Twenty a year of this part are needed, to carry torque from a drone's pivot shaft into its foam wing: 0.8 N m, peak 1.4.

Datum: the shaft's axis X, with X 0 at the wing's root; Y across the wing, Z toward the leading edge.
- The wing's flat face is at Y 8.1 and its other face at Y −8.1, where an opposite plate lies. Between X −6.9 and −0.1 that plate has a tongue, 7.8 mm thick in Z, which reaches in to Y −5.1.
- Between X −7 and 0 the shaft is bare, 10 mm in diameter, with flats at Z ±4. The torque must not depend on clamping force.
- A bearing ends at X −7.7.
- M3 screws join both plates at X −3.5, Z −7.6 and at X 34.5, Z 13. Round the second, the foam has a 7 mm hole; the opposite plate fills its half.
- Foam crushes easily, so the load must be spread and the screws must not squeeze it.

The torque has to leave the shaft by shape, so the plate carries a fork. It is 6.8 mm long, with jaws 8.1 mm apart that slide over the flats from the side and are glued there. With 6 mm wide flats, 0.8 N m presses the edges to about 20 MPa, and 34 MPa at the peak. PETG stands that if printed solid.

The fork reaches to Y −8.1, so the opposite plate seats on its ends and the first screw, which runs through the lower jaw, clamps plastic only. At the second screw a 6.6 mm boss reaches to mid-wing, where it meets the other plate's boss and keeps the foam from being squeezed.

On the wing's face the plate is 2.9 mm thick. It is 22 mm high at the shaft and flares to 40 mm at its outer end, to spread the load over the foam. It prints on its outer face, with fork and boss upward. A third screw hole mirrors the second.

The model, in build123d:

```python
"""Flat root plate. X counts from the drone's spin axis, so the wing's root is at X 62.5."""

from build123d import *

ROOT = 62.5
LAYER = 8
TAPE_T = 0.05
FACE = LAYER + 2 * TAPE_T           # over a lap of the tape
PLATE_IN, PLATE_FLARE, PLATE_OUT = 55.5, 80, 102
PLATE_NECK, PLATE_END, PLATE_FACE = 22, 40, 11
PLATE_SCREWS = ((59, -7.6), (97, 13))
PLATE_SPARE = (97, -13)
PLATE_BOSS_D = 6.6
FORK_PLAY, TONGUE_PLAY = 0.1, 0.3                                           # a fork over the shaft's flats, shut by a tongue
PLATE_GROOVE_W, PLATE_GROOVE_DEPTH = 9, 1                                   # cable way
SHANK_D, SHANK_FLATS, SHANK_PLAY = 10, 8, 0.2                               # the shank is the bar as drawn
WINDOW_FROM = 64
LEAD_IN = 0.4
M3_CLEAR = 3.4


def outline(*points):
    """A flat face through the points, whichever way round they run."""
    area = sum(a[0] * b[1] - b[0] * a[1] for a, b in zip(points, points[1:] + points[:1]))
    return Face(Wire.make_polygon(points if area > 0 else points[::-1]))


def turned(*points):
    """A solid of revolution about Z from (radius, z) points."""
    return Solid.revolve(Plane.XZ * outline(*points), 360, Axis.Z)


def cuboid(xs, ys, zs):
    (x0, x1), (y0, y1), (z0, z1) = sorted(xs), sorted(ys), sorted(zs)
    return Solid.make_box(x1 - x0, y1 - y0, z1 - z0, Plane((x0, y0, z0)))


def across(y):
    """The sketch plane (x, z) at that y; it extrudes toward -y."""
    return Plane.XZ.offset(-y)


side = 1

half = [(PLATE_IN, PLATE_NECK / 2), (PLATE_FLARE, PLATE_NECK / 2), (PLATE_OUT, PLATE_END / 2)]
jaw, seat, gap = (PLATE_IN + 0.1, ROOT - 0.1), (SHANK_D + SHANK_PLAY) / 2, (SHANK_FLATS + FORK_PLAY) / 2
with BuildPart() as plate:
    with BuildSketch(across(side * FACE)) as shape:
        add(outline(*half, *[(x, -z) for x, z in half[::-1]]))
        fillet(shape.vertices().filter_by(lambda v: abs(v.X - PLATE_FLARE) < 0.01), 20)
        fillet(shape.vertices().group_by(Axis.X)[-1], 0.8)
    extrude(amount=PLATE_FACE - FACE, dir=(0, side, 0))
    with Locations(across(0) * Pos(PLATE_SCREWS[1]) * Rot(90 + 90 * side, 0, 0)):     # the two bosses meet inside the foam
        add(turned((0, 0), (PLATE_BOSS_D / 2 - LEAD_IN, 0), (PLATE_BOSS_D / 2, LEAD_IN), (PLATE_BOSS_D / 2, FACE), (0, FACE)))
    if side > 0:
        with BuildSketch(Plane.YZ.offset(jaw[0])):
            Circle(seat)
            Rectangle(2 * seat, 2 * gap, mode=Mode.INTERSECT)
            add(outline((0, gap), (LEAD_IN - FACE, gap), (-FACE, gap + LEAD_IN), (-FACE, -gap - LEAD_IN), (LEAD_IN - FACE, -gap), (0, -gap)))
        slot = extrude(amount=jaw[1] - jaw[0], mode=Mode.PRIVATE)
        add(cuboid(jaw, (-FACE, FACE), (-PLATE_NECK / 2, PLATE_NECK / 2)))
        add(slot, mode=Mode.SUBTRACT)
    else:
        add(cuboid(jaw, (-FACE, -seat), (TONGUE_PLAY / 2 - gap, gap - TONGUE_PLAY / 2)))
        add(cuboid((WINDOW_FROM, PLATE_OUT), (-FACE, -FACE - PLATE_GROOVE_DEPTH), (-PLATE_GROOVE_W / 2, PLATE_GROOVE_W / 2)),
            mode=Mode.SUBTRACT)
    with Locations(*[across(0) * Pos(at) for at in (*PLATE_SCREWS, PLATE_SPARE)]):
        Hole(M3_CLEAR / 2 - 0.1)

result = plate.part
```
